A small name field for the front of a robotic mower; the hire firm prints its own mark on it later, so the face stays plain.

It sticks with thin adhesive tape to a flat pad, about 85 mm wide and 75 mm high, that faces up and 10° forward. The pad is wider toward the front, and its outline has rounded corners. Keep the badge inside it with an even border. In the pad's middle is a dimple, 8 mm across and 0.6 mm deep, which can swallow a small stub.

No working load, but hands, wet grass and hose jets will try its edge, and it sits in the sun all summer. We need 3,000 a year in a light colour.

Sun and a light colour ask for ASA, coloured through so that scratches don't show another shade. Moulding gives the shaped outline without any trimming.

The outline follows the pad at a distance of 3.5 mm, which makes it about 79 x 69 mm. Its four main corners have radii of 9 to 11 mm, so there is no point to pick at.

It is 2 mm thick. The upper half of the edge slopes in by 0.9 mm, so fingers and water slide over it; the lower half stands nearly upright, with just enough lean to leave the mould. The back is flat over its whole area for the tape.

The sprue stands in the middle of the back. Its stub disappears in the pad's dimple, and the face shows no gate mark.

CAD program (CadQuery, mm):

```python
"""Badge."""

import math
import cadquery as cq


def both(*half):
    """A symmetric outline from the corners (x, y, radius) of its +x half."""
    return (*half, *((-x, y, r) for x, y, r in half[::-1] if x))


BADGE_PLAN, BADGE_T = both((0, -38, 110), (43, -30, 12), (29, 27, 10), (0, 36, 30)), 2


def sheet_of(corners):
    """A flat face with each corner (x, y, radius) rounded."""
    sheet = cq.Face.makeFromWires(cq.Wire.makePolygon([cq.Vector(x, y, 0) for x, y, _ in corners], close=True))
    for x, y, radius in corners:
        corner = cq.Workplane(obj=sheet).vertices(cq.selectors.NearestToPointSelector((x, y, 0)))
        sheet = sheet.fillet2D(radius, corner.vals())
    return sheet


def block(corners, *levels):
    """A solid through one outline at several levels (z, inset): a drafted extrusion with exact planes and cones."""
    outline = sheet_of(corners).outerWire()
    body = None
    for (low, inset), (high, after) in zip(levels, levels[1:]):
        taper = math.degrees(math.atan2(after - inset, high - low))
        layer = (
            cq.Workplane(obj=outline)
            .toPending()
            .offset2D(-inset)
            .extrude(high - low, taper=taper)
            .translate((0, 0, low))
        )
        body = body.union(layer) if body else layer
    return body


def make_badge():
    return block(BADGE_PLAN, (0, 1), (BADGE_T / 2, 1.1), (BADGE_T, 2))


result = make_badge()
```
